A control cabinet of about 100 kg rides on a robot's carriage, and this is its bottom. The cabinet is 530 mm wide along the travel, 499 deep and 950 high. Its 2 mm steel walls are welded on along the edges. The carriage has M8 threads at ±210 mm along the travel and ±194.5 mm across it, from the middle. The carriage can brake at 9 m/s², with the cabinet's weight centred 475 mm up. 200 a year, in a dry but dusty hall.

The floor passes the cabinet's braking load from the walls to four screws 55 mm inside them. The moment is 100 × 9 × 0.475 = 428 N m. Across 530 mm that lifts one wall with 807 N, less half the weight, so 317 N. Each of the two screws there sees 159 N on a 55 mm lever, or 8.7 N m.

In a strip 110 mm wide, 4 mm plate carries this at 30 MPa. Plate of 2 mm, like the walls, would see four times that, beside the screw heads and at every hard stop. So the floor is 4 mm.

It is a plain rectangle of S235, 530 x 499 mm, which welds to the walls without folds. The laser cuts the outline and four 9 mm holes in one go. Their 1 mm of play lets all four M8 screws find their threads after the welding has pulled the cabinet a little.

The model, in build123d:

```python
"""Cabinet floor."""

from build123d import *

PITCH = {3: 0.5, 4: 0.7, 5: 0.8, 6: 1, 8: 1.25, 10: 1.5, 12: 1.75, 16: 2, 20: 2.5}
CLEAR = {3: 3.4, 4: 4.5, 5: 5.5, 6: 6.6, 8: 9, 10: 11, 12: 13.5, 16: 18}
CABINET = (530, 499, 950)
FLOOR_T = 4


def corners(w, h):
    return [(x * w / 2, y * h / 2) for x in (-1, 1) for y in (-1, 1)]


def pilot_hole(row):
    """Diameter and full depth of the drilling under a thread or a reamed hole."""
    if row.kind.startswith("tapped"):
        return round(row.d - PITCH[row.d] + 0.001, 1), row.depth + 2 * PITCH[row.d]
    return row.d - 0.2, row.depth + 0.5


def turned(profile, plane=Plane.XY):
    """A solid of revolution about the plane's z, from (radius, height) corners."""
    with BuildPart(mode=Mode.PRIVATE) as part:
        with BuildSketch(Plane(plane.origin, x_dir=plane.x_dir, z_dir=-plane.y_dir)):
            Polygon(*profile, align=None)
        revolve(axis=Axis(plane.origin, plane.z_dir))
    return part.part


def drill(*rows):
    """Cuts rows of holes in the part being built. Blind ones end in the drill's point."""
    tools = []
    for row in rows:
        top = [(0, 0.01), (row.sink[0] / 2, 0.01), (row.sink[0] / 2, -row.sink[1]), (row.d / 2, -row.sink[1])] if row.sink else [(0, 0.01), (row.d / 2, 0.01)]
        if row.kind.endswith("through"):
            end = [(row.d / 2, -row.depth - 0.01), (0, -row.depth - 0.01)]
        else:
            d, deep = pilot_hole(row)
            end = [(row.d / 2, -row.depth), (d / 2, -row.depth), (d / 2, -deep), (0, -deep - 0.3 * d)]
        tool = turned(top + end)
        tools += [row.plane.location * Pos(x, y) * tool for x, y in row.points]
    add(tools, mode=Mode.SUBTRACT)


CABINET_FEET = corners(CABINET[0] - 110, CABINET[1] - 110)
w = CABINET[0]
h = CABINET[1]
t = FLOOR_T
r = 0
centre = (0, 0)
cut = [(CLEAR[8], CABINET_FEET)]
slots = ()
holes = ()
windows = ()

with BuildPart() as piece:
    with BuildSketch():
        with Locations(centre):
            RectangleRounded(w, h, r) if r else Rectangle(w, h)
        for d, points in cut:
            with Locations(*points):
                Circle(d / 2, mode=Mode.SUBTRACT)
        for length, width, angle, points in slots:
            with Locations(*points):
                SlotOverall(length, width, rotation=angle, mode=Mode.SUBTRACT)
        for *size, points in windows:
            with Locations(*points):
                RectangleRounded(*size, mode=Mode.SUBTRACT)
    extrude(amount=t)
    if holes:
        drill(*holes)

result = piece.part
```
